- Holds four live blades in a 500 V busbar end's earthed steel trough. Contacts slide on from the front, up to x 44. The walls of their carrier come down to 2.5 mm at z 0 and ±15, and to 6.5 mm at z ±29.
- Datum: x from the joint plane, z from the centre line, heights from the trough floor. Trough walls: z ±38.2. A rubber seal starts at x 91.9.
- Blades: 2.5 x 12.5 mm on edge, x 31.5 to 59.5, z ±7.5 and ±22.5, 2 mm up. Strands 3.1 mm thick are welded on their -z sides from x 44.5.
- Live cores: 8.9 mm, axes 5.65 mm up. A comb closes over them at 10.2 mm.
- Steel posts: 4.2 mm at x 86.5, z ±31.5; 7.2 mm at x 79, z ±34.5.
- Earthed 3 mm keys, 8.3 mm high, at z ±34.2. One end has them at x 43.5, +z and x 21.5, -z, with 5.5 mm nuts; the other at x 43.5, -z and x 21.5, +z, without nuts.
- Air clearance 5.5 mm; fault force 2.6 kN/m between poles; core pull must not reach the welds.
- Halogen-free, 960 °C glow wire.
- 10,000 a year.

The tray must insulate the blades from the trough, place them, and hold the cores. It is moulded in PA6 V0, which gives floor, walls and seats in one piece.

- **Floor.** It is 2 mm thick under the blades. Grooves for the cores leave 1.1 mm, and recesses beside the blades 0.8 mm, so solid plastic lies between the live metal and the trough's floor.
- **Walls.** Five walls, 1.4 mm thick, rise to the comb and part the cores.
- **Blade seats.** A fault puts 2.6 kN/m x 0.028 m = 73 N on a blade. Two slotted cross ribs hold blade and weld with 0.1 mm of play a side. A lug stops the tip.
- **Core grips.** Two ribs have round seats of 8.3 mm, which squeeze the 8.9 mm insulation by 0.3 mm a side.
- **Keys.** Both sides are open at both key positions, so one tray suits either end. On the -z side the outer weld is only 5.9 mm from a key. A wall between them, higher than the key, lengthens that path.

CAD program (build123d, mm):

```python
"""Contact tray. Lines the trough as far as the seal block, with a walled lane for each pole.

x and z are the brief's. y runs from the front to the back, with the trough's floor at y 15.2, so a height h lies at y = 15.2 - h.
"""

import math
from build123d import *

HEIGHT, THICK, DEPTH = 92, 20, 27.5     # the end's section is 92 x 27.5, with its front at y -10
TOP, FRONT = HEIGHT / 2, -THICK / 2
POLE_PITCH = 15
POLES = [k * POLE_PITCH for k in (1.5, 0.5, -0.5, -1.5)]    # N, L1, L2, L3
BETWEEN = [-POLE_PITCH, 0, POLE_PITCH]
BARRIER_Z = 29                          # wall between the outer poles and earth
BARRIERS = [-BARRIER_Z, *BETWEEN, BARRIER_Z]
SIDES = (1, -1)
DRAFT, GAP = 0.6, 0.2                   # on moulded walls; play between mouldings
SLOPE = math.tan(math.radians(DRAFT))
ROOT_R = 0.4                            # in the inside corners of mouldings
CHANNEL_T = 0.8
STEP_Y, TROUGH_Z = 3.2, 39 - CHANNEL_T
BACK_STRAP_T = 1.5
BACK_Y = FRONT + DEPTH - BACK_STRAP_T   # outside of the trough
FLOOR_Y = BACK_Y - CHANNEL_T
KEYS = [(43.5, 1), (21.5, -1)]          # x and side of the keys that set the pole order
WINDOW_Z = 31.5
BOLT_X = 79
BOLT_Z = 34.5
SPACER_D = 7.2
SPACER_CLEAR, SPACER_MOUTH = SPACER_D + GAP, 6              # its seat, and the mouth of that in the tray
STRAP_SCREW = (86.5, 31.5)              # x and z of the 4.2 mm posts
STANDOFF_CLEAR = 4.7
BLADE_X = (31.5, 59.5)
BLADE_T = 2.5
BED_Y = 13.2                            # face of the tray, on which the blades lie
CORE_D = 8.9
CORE_Y = 9.55                           # its axis in the trough, just clear of the comb
WELD_T = 3.1
WELD_Z = -(BLADE_T + WELD_T) / 2        # from the pole's centre
STRIP_X = 67                            # the insulation begins here, 25 inside the seal
LINER_Z = TROUGH_Z - 0.4
TRAY_X, TRAY_WALL = (24.5, 91.3), 1.4
LEDGE_X, LEDGE_Y = (26, 50), 9.2
LEDGE_POCKETS, LEDGE_WALL = [(27.5, 34), (35.5, 48)], 1.2
KEY_ROOM = 8                            # for a key and the driver of its nut
SCREEN_Z = (30.4, WINDOW_Z)             # wall between the outer weld and the earthed key beside it; it laps the carrier's wall
RECESS_X, RECESS_Z, RECESS_DEEP = (29, 44), (-5, -1), 1.2   # beside each blade
PIT_X, PIT_Z, PIT_D = 26.5, -2, 1.5
SADDLES, SADDLE_Y, SADDLE_T = (51, 58), 9.2, 1.2            # cross ribs that locate each blade
TIP_STOP_Y, TIP_STOP_W = 10.7, 1.5      # lug before each blade's tip; the comb stops its other end
GRIPS, GRIP_Y, GRIP_BITE = (86.5, 89.5), 6, 0.3             # cross ribs of tray and comb, which squeeze each core's insulation and take its pull
GRIP_D, GRIP_LEAD = CORE_D - 2 * GRIP_BITE, (1.2, 0.5)      # their round seat; deep and wide: the flare of its mouth
CRADLE_X, CRADLE_D = (STRIP_X - 2, TRAY_X[1]), CORE_D + GAP # groove in the tray's face for each core
BOSS_D = 7                              # round each 4.2 mm post
COMB_X = (49.5, TRAY_X[1])
COMB_T = 1.8
FAR = 200                               # for cuts that go right through
UP = (Align.CENTER, Align.CENTER, Align.MIN)


def mid(span):
    return (span[0] + span[1]) / 2


def size(span):
    return abs(span[1] - span[0])


def about(centre, width):
    return centre - width / 2, centre + width / 2


def signed(side, span):
    return side * span[0], side * span[1]


def drafted(plane, wide, high, deep, mode, radius=0):
    with BuildSketch() as foot:
        Rectangle(wide, high)
        if radius:
            fillet(foot.vertices(), radius)
    block = plane * extrude(foot.sketch, amount=deep, taper=DRAFT, mode=Mode.PRIVATE)
    add(block, mode=mode)


def pad(x, y, z, mode=Mode.ADD, radius=0):
    """A moulded block or pocket that stands on y[0] and narrows by its draft toward y[1]."""
    drafted(Plane((mid(x), y[0], mid(z)), (1, 0, 0), (0, y[1] - y[0], 0)), size(x), size(z), size(y), mode, radius)


def posts(places, d, y, mode=Mode.ADD):
    """Moulded bosses or their holes at the places (x, z), which stand on y[0] and narrow by their draft toward y[1]."""
    with Locations(*[Plane((x, y[0], z), (1, 0, 0), (0, y[1] - y[0], 0)) for x, z in places]):
        Cone(d / 2, d / 2 - SLOPE * size(y), size(y), align=UP, mode=mode)


def roots(part, y):
    """The inside corners where walls stand on the floor at depth y."""
    return [edge for edge in part.edges().filter_by_position(Axis.Y, y - 0.01, y + 0.01) if edge.bounding_box().size.Y < 0.01 and edge.is_interior]


def rib(x, y, z):
    """A pad that is blended into the floor at y[0]."""
    with BuildPart() as wall:
        pad(x, y, z)
        block(about(mid(x), size(x) + 4 * ROOT_R), (y[0], y[0] + math.copysign(GAP, y[0] - y[1])), about(mid(z), size(z) + 4 * ROOT_R))
        fillet(roots(wall, y[0]), ROOT_R)
    add(wall.part)


def block(x, y, z, mode=Mode.ADD):
    with Locations((mid(x), mid(y), mid(z))):
        Box(size(x), size(y), size(z), mode=mode)


def rounds(places, d, y=(-FAR, FAR), mode=Mode.SUBTRACT):
    """Holes or pins along y at the places (x, z)."""
    with Locations(*[(x, mid(y), z) for x, z in places]):
        Cylinder(d / 2, size(y), rotation=(90, 0, 0), mode=mode)


def pair(x, z):
    return [(x, side * z) for side in SIDES]


def outline(*half):
    """A polygon that is symmetric about its first axis, from the corners of its upper half, right to left."""
    with BuildSketch() as shape:
        Polygon(*half, *[(u, -v) for u, v in reversed(half) if v], align=None)
    return shape.sketch


def spacer_seats(mouth, y=(-FAR, FAR)):
    """A hole for each 7.2 mm post, which opens outward in a slot as wide as mouth."""
    rounds(pair(BOLT_X, BOLT_Z), SPACER_CLEAR, y)
    for side in SIDES:
        block(about(BOLT_X, mouth), y, signed(side, (BOLT_Z, TOP)), Mode.SUBTRACT)


def saddles(places, top, slot):
    """Cross ribs on the tray's face, with a slot at each pole."""
    edges = sorted([-BARRIER_Z, BARRIER_Z, *[z + edge for z in POLES for edge in slot]])
    for x in places:
        for between in zip(edges[::2], edges[1::2]):
            pad(about(x, SADDLE_T), (BED_Y, top), between, radius=ROOT_R)


def core_grips():
    """Cross ribs with a round seat for each live core, whose mouth flares so that it doesn't shave the insulation."""
    (deep, wide), jaw = GRIP_LEAD, GRIP_D / 2
    with BuildPart() as ribs:
        for x in GRIPS:
            pad(about(x, SADDLE_T), (FLOOR_Y, GRIP_Y), about(0, 2 * BARRIER_Z))
        slot = outline((CORE_Y, jaw), (GRIP_Y + deep, jaw), (GRIP_Y, jaw + wide))
        with BuildSketch(Plane.YZ.offset(CRADLE_X[0])), Locations(*[(0, z) for z in POLES]):
            add(slot)
            with Locations((CORE_Y, 0)):
                Circle(jaw)
        extrude(amount=size(CRADLE_X), mode=Mode.SUBTRACT)
    return ribs.part


face, comb, ledge_z = BED_Y, STEP_Y + COMB_T, BARRIER_Z + LEDGE_WALL
with BuildPart() as tray:
    block(TRAY_X, (face, FLOOR_Y), about(0, 2 * LINER_Z))
    chamfer(tray.edges().filter_by(Axis.X).group_by(Axis.Y)[-1], 0.5)
    for z in BARRIERS:
        rib((COMB_X[0], TRAY_X[1] - 2 * ROOT_R), (face, comb), about(z, TRAY_WALL))
    saddles(SADDLES, SADDLE_Y, (WELD_Z - (WELD_T + GAP) / 2, (BLADE_T + GAP) / 2))
    with BuildSketch(Plane.YZ.offset(CRADLE_X[0])), Locations(*[(CORE_Y, z) for z in POLES]):
        Circle(CRADLE_D / 2)
    extrude(amount=size(CRADLE_X), mode=Mode.SUBTRACT)
    add(core_grips())
    posts(pair(*STRAP_SCREW), BOSS_D, (face, comb))
    posts(pair(*STRAP_SCREW), STANDOFF_CLEAR, (FLOOR_Y, comb), Mode.SUBTRACT)
    for side in SIDES:
        pad(LEDGE_X, (face, LEDGE_Y), signed(side, (BARRIER_Z, LINER_Z)))
        for pocket in LEDGE_POCKETS:
            pad(pocket, (LEDGE_Y, face), signed(side, (ledge_z - GAP / 2, TOP)), Mode.SUBTRACT, ROOT_R)
        for x, _ in KEYS:
            block(about(x, KEY_ROOM), (face, FAR), signed(side, (ledge_z, TOP)), Mode.SUBTRACT)
    screen_x, screen_foot = about(KEYS[0][0], KEY_ROOM), signed(-1, (BARRIER_Z + GAP, SCREEN_Z[1]))
    block(screen_x, (face, FLOOR_Y), screen_foot)
    pad(screen_x, (face, LEDGE_Y), screen_foot)
    pad(screen_x, (face, comb), signed(-1, SCREEN_Z))
    for z in POLES:
        block(RECESS_X, (face, face + RECESS_DEEP), (z + RECESS_Z[0], z + RECESS_Z[1]), Mode.SUBTRACT)
        pad((RECESS_X[0], BLADE_X[0] - GAP), (face, TIP_STOP_Y), about(z, TIP_STOP_W))
    spacer_seats(SPACER_MOUTH)
    rounds([(PIT_X, z + PIT_Z) for z in POLES], PIT_D, (face, face + RECESS_DEEP))

result = tray.part
```
